There is no floor space left for the power board in the rover's upper bay, so it has to stand on edge. Design its holder; three a year.

The board is 100 x 56 mm with fixing holes at ±45.5 and ±23.5 mm from its centre. That centre lies 35.5 mm above the tray, and the board's back needs at least 6 mm of air to whatever holds it. The tray has two M3 threads, 60 mm apart and centred on the board, 18.25 mm behind the board's back; they are reached from above. The lid is 88 mm above the tray. All plugs are on the front. The highest sits 57 mm above the tray and 32 mm to one side of the board's centre, and someone will pull it straight off with 30 N.

An upright board over two tray threads asks for an L: 1.5 mm 5052, laser-cut and bent once. The leg is 104 mm wide and about 65 mm high, which gives the 100 × 56 mm board 2 mm of cover at the top and sides and stays well under the lid.

Four 4.2 mm holes take pressed-in standoffs, 8 mm long; they end flush with the leg's back and leave 6.5 mm of air. The 17 mm foot points away from the board, so a driver reaches its two screws from above; their holes are 3.4 mm, centred 11 mm behind the middle of the leg's thickness.

A 72 × 36 mm window leaves the middle of the board's back open. It also makes the weakest section, as only 32 mm of width stays beside it, in two 16 mm strips with their middles 44 mm from the centre. The top plug sits 32 mm off centre, so the nearer strip takes (44 + 32) / 88, or 86%, of the pull. That bends it with 0.86 × 30 × (57 - 17.5) = 1,019 N mm, or about 170 MPa. 5052-H32 typically yields at 193 MPa, but only about 160 is guaranteed, so the strip alone could stay bent. The window must be cut 56 mm wide instead of 72: each strip is then 24 mm wide with its middle 40 mm from the centre, the nearer one takes (40 + 32) / 80, or 90%, of the pull, and the stress falls to about 119 MPa. The board, screwed on above and below the window, stiffens the leg and isn't counted here.

CAD program (CadQuery, mm):

```python
"""Board bracket. Holds the power board upright"""

import cadquery as cq

RISE = 72  # rocker pivot above the axles
RIM_D = 190
GROUSER_H = 14
TIP_R = RIM_D / 2 + GROUSER_H
PIVOT_Z = TIP_R + RISE
PROFILE = 20
FRAME_H = 210
LOWER_BAY = 80
FRAME_Z = PIVOT_Z - 66
TOP_Z = FRAME_Z + FRAME_H
LEVELS = (FRAME_Z + PROFILE / 2, FRAME_Z + 1.5 * PROFILE + LOWER_BAY, TOP_Z - PROFILE / 2)
SHEET = 1.5
CLEAR = {2.5: 2.9, 3: 3.4, 4: 4.5, 5: 5.5}  # clearance holes
STANDOFF_D = 4.2
TRAY_Z = LEVELS[1] + PROFILE / 2
DECK_Z = TRAY_Z + SHEET
POWER_BOARD, POWER_BOARD_AT = (100, 56), (5, 60, 272)
POWER_BOARD_HOLES = [(x, y) for x in (-45.5, 45.5) for y in (-23.5, 23.5)]
BOARD_BRACKET_FOOT, BOARD_BRACKET_SCREWS, BOARD_BRACKET_WINDOW = 17, (-30, 30), (72, 36)
BOARD_BRACKET_HOLE = 11  # foot screws from the upright leg

BOARD_BRACKET_Z = POWER_BOARD_AT[2] - DECK_Z
BOARD_BRACKET_TOP = BOARD_BRACKET_Z + POWER_BOARD[1] / 2 + 2

# Sheet bent at the corner with an inside radius of one thickness
bracket = (
    cq.Workplane("YZ")
    .polyline([
        (SHEET / 2, BOARD_BRACKET_TOP),
        (SHEET / 2, 0),
        (-BOARD_BRACKET_FOOT, 0),
        (-BOARD_BRACKET_FOOT, SHEET),
        (-SHEET / 2, SHEET),
        (-SHEET / 2, BOARD_BRACKET_TOP),
    ])  # y, z
    .close()
    .extrude(POWER_BOARD[0] / 2 + 2, both=True)
    .edges(cq.selectors.NearestToPointSelector((0, -SHEET / 2, SHEET)))
    .fillet(SHEET)
    .edges(cq.selectors.NearestToPointSelector((0, SHEET / 2, 0)))
    .fillet(2 * SHEET)
)

board_plane = cq.Workplane("XZ", origin=(0, 0, BOARD_BRACKET_Z))
window = board_plane.rect(*BOARD_BRACKET_WINDOW).extrude(SHEET, both=True).edges("|Y").fillet(6)
standoffs = (
    cq.Workplane("XZ", origin=(0, 0, BOARD_BRACKET_Z))
    .pushPoints(POWER_BOARD_HOLES)
    .circle(STANDOFF_D / 2)
    .extrude(SHEET, both=True)
)
screws = (
    cq.Workplane("XY")
    .pushPoints([(x, -BOARD_BRACKET_HOLE) for x in BOARD_BRACKET_SCREWS])
    .circle(CLEAR[3] / 2)
    .extrude(2 * SHEET, both=True)
)

result = bracket.cut(window).cut(standoffs).cut(screws)
```
